Mount the control gear under the bed of a placement machine. Datum: floor centre, y rearward, z up.

The bed's underside is at z = 130, with M8 threads at x = ±554, y = −510 and −360. Between its legs, x = ±530, there is room from y = −550 to −290 and up to z = 560.

Hang these, width x height x depth: three servo drives 50 x 160 x 170, two stepper drives 40 x 150 x 100, a controller 200 x 120 x 45, a relay 90 x 100 x 115, a supply 66 x 125 x 125 and terminals 300 x 45 x 45, about 9 kg together. Each has an M4 screw 9 mm above and below it. Add a 172 x 70 board on six spacers. A 6.5 kg computer stands on M6 screws 354 x 160 apart.

Cables leave rearward in bundles up to 50 mm thick. It must be earthed. 150 a year.

One L-shaped sheet gives the computer a floor and the rest a wall, and can be fitted out on a bench before it goes in. It is 4 mm galvanised steel, laser cut with a single bend. The zinc saves painting and leaves bare metal for the earth stud.

The floor lies against the bed's underside. It is 1,000 mm wide at the wall and has ears out to x = ±572 for the four M8 screws. The wall rises to z = 520.

The hung gear pulls forward with about 9 kg at no more than 85 mm, or 7.5 N m at most. Along a 1,000 mm bend that is only 3 MPa. The thickness also gives the M4 screws a thread of nearly six turns in the sheet itself.

Four 60 mm ports at z = 268 take the cable bundles through the wall. Each needs a snap-in bush before cables go in, as the cut edge would chafe them; it leaves 56 mm for a bundle of 50.

The model, in FreeCAD:

```python
"""Control plate."""

import math

import FreeCAD as App
import Part
from FreeCAD import Vector

THREAD = {2: (0.4, 1.6, 2.4, 4.4), 3: (0.5, 2.5, 3.4, 6), 4: (0.7, 3.3, 4.5, 8), 5: (0.8, 4.2, 5.5, 10), 6: (1, 5, 6.6, 11),
          8: (1.25, 6.8, 9, 15), 10: (1.5, 8.5, 11, 18), 24: (3, 21, 26, 40)}  # pitch, tap drill, clearance, counterbore
CLINCH = {4: (5.4, 7.9, 2), 5: (6.4, 8.7, 2), 6: (8.7, 11, 4)}  # shank, body and its height
STANDOFF_D = 4.2
STUD = (5, 12)
PLATE = 4
BED_LOW = 130
CABINET_FLOOR, CABINET_BACK, CABINET_TOP, CABINET_HALF, CABINET_BOLTS = -535, -300, 520, 500, (554, (-510, -360))
BOARD_HOLES = [(x, y) for x in (-81, 0, 81) for y in (-15, 30)]
FRONT_GEAR = {"Servo drive": ((50, 160, 170), [(-450, 400), (-385, 400), (-320, 400)]), "Stepper drive": ((40, 150, 100), [(-240, 400), (-185, 400)]),
              "Motion controller": ((200, 120, 45), [(210, 420)]), "Safety relay": ((90, 100, 115), [(365, 420)]), "Feeder supply": ((66, 125, 125), [(455, 420)]),
              "Signal terminals": ((300, 45, 45), [(-280, 210)])}
COMPUTER = ((330, 200, 150), 250)  # on the floor: size, x
FLOOR_GEAR_Y = -425
EAR = 9
IO_BOARD_AT = (-30, 420)
PORT_D = 60
BACK = Vector(0, 1, 0)
FRONT = Vector(0, -1, 0)
UP = Vector(0, 0, 1)
DOWN = Vector(0, 0, -1)
BOTH = (-1, 1)


def row(count, pitch, centre=0):
    return [centre + (k - (count - 1) / 2) * pitch for k in range(count)]


def grid(xs, ys, z):
    return [(x, y, z) for x in xs for y in ys]


def holes(points, way, d, depth):
    return [Part.makeCylinder(d / 2, depth, Vector(*p), way) for p in points]


def screw_holes(points, way, m, depth):
    """Clearance holes."""
    return holes(points, way, THREAD[m][2], depth)


def bend(start, end, out, up, t, leg):
    """A square bend of inner radius t on the edge start-end of a sheet's outer face, which ends toward out; a leg rises from it."""
    def at(u, v):
        return start + out * u + up * v

    s = math.sqrt(0.5)
    section = Part.Wire([
        Part.Arc(at(0, 0), at(2 * t * s, 2 * t * (1 - s)), at(2 * t, 2 * t)).toShape(),
        Part.LineSegment(at(2 * t, 2 * t), at(2 * t, leg)).toShape(),
        Part.LineSegment(at(2 * t, leg), at(t, leg)).toShape(),
        Part.LineSegment(at(t, leg), at(t, 2 * t)).toShape(),
        Part.Arc(at(t, 2 * t), at(t * s, 2 * t - t * s), at(0, t)).toShape(),
        Part.LineSegment(at(0, t), at(0, 0)).toShape(),
    ])
    return Part.Face(section).extrude(end - start)


CABINET_POINTS = grid([s * CABINET_BOLTS[0] for s in BOTH], CABINET_BOLTS[1], BED_LOW)


def ear_points(gear, y):
    return [(x, y, z + s * (size[1] / 2 + EAR)) for size, spots in gear.values() for x, z in spots for s in BOTH]


PLATE_STUD = (-20, CABINET_BACK, 170)
PLATE_PORTS = [(x, CABINET_BACK, 268) for x in (-380, -60, 60, 380)]


def foot_points(*units):
    return [p for size, x in units for p in grid(row(2, size[0] + 24, x), row(2, size[1] - 40, FLOOR_GEAR_Y), BED_LOW)]


ear, low = CABINET_BOLTS[0] + 18, BED_LOW - PLATE
root = CABINET_BACK - 2 * PLATE
side = [(ear, CABINET_FLOOR), (ear, CABINET_BOLTS[1][1] + 18), (CABINET_HALF, CABINET_BOLTS[1][1] + 18), (CABINET_HALF, root)]
corners = [Vector(x, y, low) for x, y in side + [(-x, y) for x, y in side[::-1]]]
plate = Part.Face(Part.makePolygon(corners + corners[:1])).extrude(UP * PLATE)

# upright edges, except those at the bend
upright = [e for e in plate.Edges
           if abs(e.CenterOfMass.z - (low + PLATE / 2)) < 0.01 and e.CenterOfMass.y < root - 1]
plate = plate.makeFillet(5, upright)

plate = plate.fuse(bend(Vector(-CABINET_HALF, root, low), Vector(CABINET_HALF, root, low), BACK, UP, PLATE, CABINET_TOP - low))
plate = plate.removeSplitter()

cuts = screw_holes(CABINET_POINTS, DOWN, 8, PLATE)
cuts += holes(PLATE_PORTS, FRONT, PORT_D, PLATE)
cuts += holes([PLATE_STUD], FRONT, STUD[0], PLATE)
cuts += holes(ear_points(FRONT_GEAR, CABINET_BACK), FRONT, 4, PLATE)
cuts += holes(foot_points(COMPUTER), DOWN, CLINCH[6][0], PLATE)
cuts += holes([(IO_BOARD_AT[0] + x, CABINET_BACK, IO_BOARD_AT[1] + y) for x, y in BOARD_HOLES], FRONT, STANDOFF_D, PLATE)

result = plate.cut(cuts).removeSplitter()
Part.show(result)
```
